Air jets knock surplus seeds off a sowing drum. I want the bar that carries them, held at its rear end only.

Lengths run from the plate that holds it. A plug with a 28 x 3.5 mm flange stands on that plate and has a 13.9 mm shank to solder into the bar; a similar plug shuts the front, with its 20 mm shoulder at 619 mm. Eleven rows of seed holes lie from 171 to 425 mm, at 25.4 mm pitch.

The drum is 125 mm across. Its axis is 59 mm right of the bar's and 90 mm below it. Air at up to 1 bar comes from above at 288 mm, by an M5 elbow of 2.5 mm bore. A shield is screwed on with M4 at 138, 358, 528 and 588 mm, facing left, 35 degrees below the horizontal.

Damp and dusty; 25 a year.

All the bar needs is a straight air passage with holes, so I start from drawn brass tube, 20 mm outside and 14 mm inside. It solders well to the plugs. The lathe faces it to 615.5 mm, a jig places the holes, and nickel plating keeps it bright.

Eleven 0.8 mm jets, one for each row, point at the drum's axis from 35 mm off its surface. Together they open 5.5 mm², against 154 mm² in the bore, so all see nearly the same pressure. The elbow passes only 4.9 mm², so the bar runs below its supply pressure, which must be set to suit.

The 3 mm wall gives the M5 port and the four M4 holes short but sufficient threads.

Held at one end, the bare tube sags about 0.4 mm, which matters little at 35 mm.

CAD program (build123d, mm):

```python
"""Second singulator."""

import math
from build123d import *

LINK = 12.7
CELL = 2 * LINK
COLUMNS = 11
TRAY_Y = 290
COLUMN_Y = [TRAY_Y + (k - COLUMNS // 2) * CELL for k in range(COLUMNS)]
SLIDE_Y = 588
ROD_D = 20
ROD_Y0 = -35
SINGULATORS = [((-20, 99), 62, (78, 150)), ((-59, 90), ROD_Y0, (300, 90))]  # place, front end, air port and its angle
SINGULATOR_BORE = 14
JET_D = 0.8
PLUG_FLANGE = (28, 3.5)
SHIELD_TURN = 215
SHIELD_SCREWS = (0, 60, 230, 450)
CUT = Mode.SUBTRACT


def radial(r, angle, z=0):
    """A place on a cylinder about z that faces outward."""
    return Rot(0, 0, angle) * Pos(r, 0, z) * Rot(0, 90, 0)


def disc(d, z0, z1, mode=Mode.ADD):
    with Locations((0, 0, (z0 + z1) / 2)):
        Cylinder(d / 2, abs(z1 - z0), mode=mode)


def singulator_seats(bar):
    """A jet over each column of seed holes, aimed at the drum; the air port; the shield's screws."""
    (x, z), _, (port, turn) = bar
    seats = lambda angle, places: [radial(ROD_D / 2, angle, SLIDE_Y - y) for y in places]
    return seats(math.degrees(math.atan2(-z, -x)), COLUMN_Y), seats(turn, [port])[0], seats(SHIELD_TURN, SHIELD_SCREWS)


bar = SINGULATORS[1]
shield = True

jets, port, screws = singulator_seats(bar)
with BuildPart() as tube:
    disc(ROD_D, PLUG_FLANGE[1], SLIDE_Y - bar[1] - 4)
    disc(SINGULATOR_BORE, 0, SLIDE_Y - bar[1], CUT)
    with Locations(*jets):
        disc(JET_D, -5, 1, CUT)
    with Locations(port):
        disc(5, -5, 1, CUT)
    if shield:
        with Locations(*screws):
            disc(4, -5, 1, CUT)

result = tube.part
```
